We need the member that turns a piston's 5.5 mm lift into the outward motion of three jaws, and pulls them back. Heights are from its underside when lowered.

Each jaw, at 120°, has a T-slot leaning 30° inward going up. Its outer wall is 7.5 from the axis at height 9. Head room is 6.35 wide and 2.6 thick; the throat behind is 3.3 wide and 1.7 long, and opens into a mouth 6.35 wide. The lips' upper ends are at 8.97.

The housing has 6 wide pockets, from a 9 mm round centre to radius 13.5, floor at -0.5. A fixed cover lies at 15.1. A bush of 6 mm bore, with a rubber seal, spans -0.5 to -10.5. The piston's 6 mm socket has its floor at -21.4, and an M3 screw comes up through it, 5.7 past the floor.

The piston pulls with up to 182 N, 105 N a jaw. One jaw alone may take the whole pull and push sideways with 315 N, about 8 mm above the bush. 600 a year, greased.

Hooks and rod are one piece, so no joint sits between the pull and the jaws. It is 16MnCr5: blank turned, arms and hooks milled, case hardened, then ground on the rod and both faces of each hook.

The arms are 5.7 wide for their 6 mm pockets. Each hook is 2.45 thick in 2.6 of room, on a 2.8 web. The outer face pushes the jaw open; the two faces behind it pull the jaw closed. A vee under each arm helps the hook find its slot.

A height of 9 leaves 0.6 mm under the cover at full lift, with the hook still overlapping the lips.

The rod is 5.97 across. A rounded relief at its root, 5.5 across, clears the grinding wheel. Bending is worst there: the sideways 315 N bends it with about 315 x 8 / 16.3 = 155 MPa. The far end tapers to pass the seal and has an M3 thread 6.7 deep.

The part in build123d (millimetres):

```python
"""Wedge."""

import math
from build123d import *

BODY_D = 30
LEAD_IN = 0.3
DRILL_POINT = 118
GUIDE_Z = 37
GUIDE_H = 5
POCKET_Z = 32.5
STROKE = 5.5
SEAL_RAMP = 20  # lead-in angle where an O-ring passes
CLIP_Z = 1.8
CLIP_T = 1
ROD_HOLE, ROD_PLAY = 6, 0.03
ROD_D = ROD_HOLE - ROD_PLAY
BUSH_L = 10
BUSH_Z = POCKET_Z - BUSH_L
FOOT_W = 10
M3, M3_PITCH = 3, 0.5
HOOK_ANGLE, HOOK_R = 30, 7.5  # lean from the axis; the radius of the jaw slot's outer wall at height 9
HOOK_T = 2.6
WEB_W = 2.8
HOOK_VEE = 0.8  # a vee under each arm gives the hook its lead-in
HOOK_PLAY, ARM_W, ARM_ROOT_R = 0.15, 5.7, 2.5
WEDGE_D, WEDGE_H = 22, 9
WEDGE_Z = GUIDE_Z + GUIDE_H - WEDGE_H
HOOK_RATIO = math.tan(math.radians(HOOK_ANGLE))
BACKLASH = HOOK_PLAY / math.cos(math.radians(HOOK_ANGLE))
LIP_R = HOOK_R - HOOK_T / math.cos(math.radians(HOOK_ANGLE))  # the lips' pulling face, at height 9
HOOK_BACK_R = LIP_R + BACKLASH / 2 + WEDGE_H * HOOK_RATIO  # the hook's pulling face, at its lower end
HOOK_VEE_R = HOOK_BACK_R + LEAD_IN - HOOK_VEE
CAP_Z = CLIP_Z + CLIP_T
CAP_L = 3.6
BOSS_L = 0.7
RETAINER_Z = CAP_Z + CAP_L + BOSS_L
RETAINER_FLANGE_T = 1
SPIGOT_SEAT_DEPTH = 1.5
MAGNET_PLAY = 0.15
RETAINER_L = RETAINER_FLANGE_T + MAGNET_PLAY + SPIGOT_SEAT_DEPTH
PISTON_Z = RETAINER_Z + RETAINER_L - SPIGOT_SEAT_DEPTH
PISTON_L = BUSH_Z - STROKE - PISTON_Z
SOCKET_DEPTH = 5.4
SOCKET_Z = PISTON_L - SOCKET_DEPTH
ROD_L, ROD_RAMP_L = WEDGE_Z - PISTON_Z - SOCKET_Z, 1.1
ROD_NECK_D, ROD_RELIEF_R = 5.5, 0.5
ROD_THREAD, ROD_DRILL_DEPTH = 6.7, 8


def ramp(length):
    """The radial rise of an O-ring's lead-in."""
    return length * math.tan(math.radians(SEAL_RAMP))


def point_length(d):
    """The length of a twist drill's point."""
    return d / 2 / math.tan(math.radians(DRILL_POINT / 2))


def polar(r, angle, z=0):
    return (r * math.cos(math.radians(angle)), r * math.sin(math.radians(angle)), z)


def hook_plane(z, angle=0):
    """Square to a hook's slope: x = 0 is the outer wall of the jaw's slot, the gripper's axis lies toward -x."""
    lean = math.radians(HOOK_ANGLE)
    return Plane(polar(HOOK_R, angle, z), x_dir=polar(math.cos(lean), angle, math.sin(lean)), z_dir=polar(-math.sin(lean), angle, math.cos(lean)))


def turned(profile, mode=Mode.ADD):
    """Revolves a profile of (diameter, z) about z."""
    with BuildSketch(Plane.XZ) as section:
        Polygon(*[(d / 2, z) for d, z in profile], align=None)
    revolve(section.sketch, Axis.Z, mode=mode)


def ring_profile(inner, outer, z, width):
    return [(inner, z), (outer, z), (outer, z + width), (inner, z + width)]


def drilled(plane, *steps, pointed=True):
    """Sinks a stepped hole of (diameter, depth) under a plane; the last step ends in the drill's point."""
    outline, top = [(0, 0)], 0
    for d, depth in steps:
        outline += [(d / 2, -top), (d / 2, -depth)]
        top = depth
    outline.append((0, -top - pointed * point_length(steps[-1][0])))
    with BuildSketch(Plane(plane.origin, x_dir=plane.x_dir, z_dir=-plane.y_dir)) as section:
        Polygon(*outline, align=None)
    revolve(section.sketch, Axis(plane.origin, plane.z_dir), mode=Mode.SUBTRACT)


FROM_X = (Align.MIN, Align.CENTER)
TO_X = (Align.MAX, Align.CENTER)
ROD_END = -ROD_L
ROD_PROFILE = [(ROD_D - 2 * ramp(ROD_RAMP_L), ROD_END), (ROD_D, ROD_END + ROD_RAMP_L), (ROD_D, 0)]
ARM_ANGLES = (0, 120, 240)

with BuildPart() as wedge:
    # Round blank with the rod and its grinding relief
    turned([(0, ROD_END), *ROD_PROFILE, (WEDGE_D, 0), (WEDGE_D, WEDGE_H), (0, WEDGE_H)])
    turned(ring_profile(0, ROD_NECK_D + 2 * ROD_RELIEF_R, -ROD_RELIEF_R, ROD_RELIEF_R))
    with Locations((0, 0, -ROD_RELIEF_R)):
        Torus(ROD_NECK_D / 2 + ROD_RELIEF_R, ROD_RELIEF_R, mode=Mode.SUBTRACT)
    drilled(Plane((0, 0, ROD_END), z_dir=(0, 0, -1)), (M3, ROD_THREAD), (M3 - M3_PITCH, ROD_DRILL_DEPTH))
    # The gaps between the three arms
    with BuildSketch(Plane.XY.offset(WEDGE_H)) as gaps:
        Circle(BODY_D / 2)
        with PolarLocations(0, 3):
            Rectangle(WEDGE_D, ARM_W, align=FROM_X, mode=Mode.SUBTRACT)
        fillet(gaps.vertices().sort_by_distance((0, 0, 0))[:3], ARM_ROOT_R)
    extrude(amount=-WEDGE_H - ROD_RELIEF_R, mode=Mode.SUBTRACT)
    # Each arm's sloping face, the two grooves that leave its hook, and the hook's lead-in
    for angle in ARM_ANGLES:
        with BuildSketch(hook_plane(WEDGE_H, angle)):
            with Locations((-HOOK_PLAY / 2, 0)):
                Rectangle(WEDGE_H, FOOT_W, align=FROM_X)
            with Locations((HOOK_PLAY / 2 - HOOK_T, 0)):
                with GridLocations(0, WEB_W + ARM_W, 1, 2):
                    Rectangle(HOOK_T, ARM_W, align=TO_X)
        extrude(amount=WEDGE_D, both=True, mode=Mode.SUBTRACT)
        with BuildSketch(Plane(polar(HOOK_VEE_R, angle), x_dir=polar(1, angle), z_dir=polar(1, angle - 90))):
            Polygon((-HOOK_VEE, 0), (HOOK_VEE, 0), (0, HOOK_VEE), align=None)
        extrude(amount=ARM_W, both=True, mode=Mode.SUBTRACT)

result = wedge.part
```
